A robot's cables run down through a hollow gear shaft that spins at up to 3,800 rpm. Something has to stand between the two.

Datum: shaft axis, and the top face of the gear unit as z = 0.
- Spinning shaft: bore 36 mm, from z = −1 down to −61. A belt wheel of the same bore continues to z = −71.
- Below it, from z = −73 to −79, lies a fixed plate with a 40 mm hole.
- The unit's top face turns slowly with the robot's head. It has three M3 threads on a 54 mm circle.
- Cables need a free bore of at least 26 mm. They twist by up to 171° each way and rub at both ends.
- No lubricant near the cables.
- 3,000 a year.

The cables twist and rub for the robot's whole life, so I want a smooth plastic that slides dry. Acetal does that, and at this volume a tube with a flange is a simple moulding.

The tube is 34.6 mm across under its flange, which leaves 0.7 mm to the shaft all round. Half a degree of draft narrows it toward the free end, so the gap grows where the tube could sway most. With a 2 mm wall the bore is 30.6 mm at the top and 29.2 at the end.

It is 78 mm long. That takes it 7 mm past the belt wheel and into the fixed plate's hole, so no cable can reach a spinning edge.

The bore flares at the flange, and its lower edge is rounded to 1.5 mm, because the cables bend there. The flange is 64 mm wide and 2 mm thick. Three M3 screws hold it.

The model, in build123d:

```python
"""Turn sleeve."""

import functools
import math
from typing import NamedTuple
from build123d import *

LEAD_IN = 0.5
FIT = 0.04
PITCH = {3: 0.5, 4: 0.7, 5: 0.8, 8: 0.75, 10: 1, 12: 1}  # from M8 on: the fine threads of fittings and connectors
CLEARANCE = {3: 3.4, 4: 4.5, 5: 5.5}


def polar(radius, angle, centre=(0, 0)):
    return centre[0] + radius * math.cos(math.radians(angle)), centre[1] + radius * math.sin(math.radians(angle))


def bolt_circle(pcd, count, start=0, centre=(0, 0)):
    return [polar(pcd / 2, start + 360 * k / count, centre) for k in range(count)]


SLEEVE = {"J1": (34.6, 2, 78, 64, 54), "J4": (18.4, 1.2, 53, 42, 34)}  # outside, wall, length, flange, screw circle
SLEEVE_FLANGE, SLEEVE_DRAFT, SLEEVE_ROUND = 2, 0.5, 0.75  # the far end is rounded by this share of the wall


class Holes(NamedTuple):
    """Holes of one size. They start at spots, and way points out of the metal."""

    spots: list
    way: Vector
    kind: str  # drilled, reamed, tapped, tapped through, milled or bored (a fit, with a lead-in)
    size: float
    depth: float


def holes(plane, points, kind, size, depth, level=0, out=1):
    return Holes([plane.from_local_coords((p[0], p[1], level)) for p in points], plane.z_dir * out, kind, size, depth)


def turned(profile):
    """The solid that a profile of (radius, z) sweeps about z."""
    return Solid.revolve(Face(Wire.make_polygon([(r, 0, z) for r, z in profile])), 360, Axis.Z)


def cut(*tools):
    add(list(tools), mode=Mode.SUBTRACT)


def core_drill(kind, size, depth):
    """Diameter and depth of the drill that goes before a tap or reamer."""
    return (size - 0.2, depth + 1) if kind == "reamed" else (size - PITCH[size], depth + 2 * PITCH[size])


@functools.cache
def hole_form(kind, size, depth):
    r = size / 2
    mouth = [(r + 3 * LEAD_IN, 2 * LEAD_IN), (r, -LEAD_IN)] if kind == "bored" else [(r, 0)]
    floor = [(r, -depth)]
    if kind in ("tapped", "reamed"):
        d, deep = core_drill(kind, size, depth)
        floor += [(d / 2, -depth), (d / 2, -deep), (0, -deep - 0.18 * d)]
    else:
        floor += [(0, -depth)]
    return turned([(0, mouth[0][1]), *mouth, *floor])


def drill(*patterns):
    """Cuts the patterns into the piece that is being built: seats first, then the small holes."""
    for kinds in (("bored", "counterbored"), ("milled",), ("drilled", "reamed", "tapped", "tapped through")):
        tools = [Plane(spot, z_dir=p.way) * hole_form(p.kind, p.size, p.depth) for p in patterns if p.kind in kinds for spot in p.spots]
        if tools:
            cut(*tools)


def spin(profile):
    """Revolves a profile of (radius, z) into the piece that is being built."""
    with BuildSketch(Plane.XZ) as half:
        Polygon(*profile, align=None)
    revolve(half.sketch, Axis.Z)


def sleeve_profiles(joint):
    """Outside and bore, from the far end to the top of the flange. Both narrow toward the far end, for draft."""
    d, wall, length, flange, _ = SLEEVE[joint]
    r, end = d / 2, d / 2 - length * math.tan(math.radians(SLEEVE_DRAFT))
    return ([(end, -length), (r, 0), (flange / 2, 0), (flange / 2 + 0.1, SLEEVE_FLANGE)],
            [(end - wall, -length), (r - wall, 0), (r - wall + 0.6, 1.4), (r - wall + SLEEVE_FLANGE, SLEEVE_FLANGE)])


def sleeve_points(joint):
    return bolt_circle(SLEEVE[joint][4], 3, 90)


joint = "J1"

outside, bore = sleeve_profiles(joint)
with BuildPart() as part:
    spin(outside + bore[::-1])
    fillet(part.edges().group_by(Axis.Z)[0].sort_by(SortBy.RADIUS)[0], SLEEVE_ROUND * SLEEVE[joint][1])
    fillet(part.edges().filter_by(GeomType.CIRCLE).filter_by_position(Axis.Z, -FIT, FIT).sort_by(SortBy.RADIUS)[1], SLEEVE[joint][1] / 2)
    drill(holes(Plane.XY, sleeve_points(joint), "drilled", CLEARANCE[3], SLEEVE_FLANGE, SLEEVE_FLANGE))

result = part.part
```
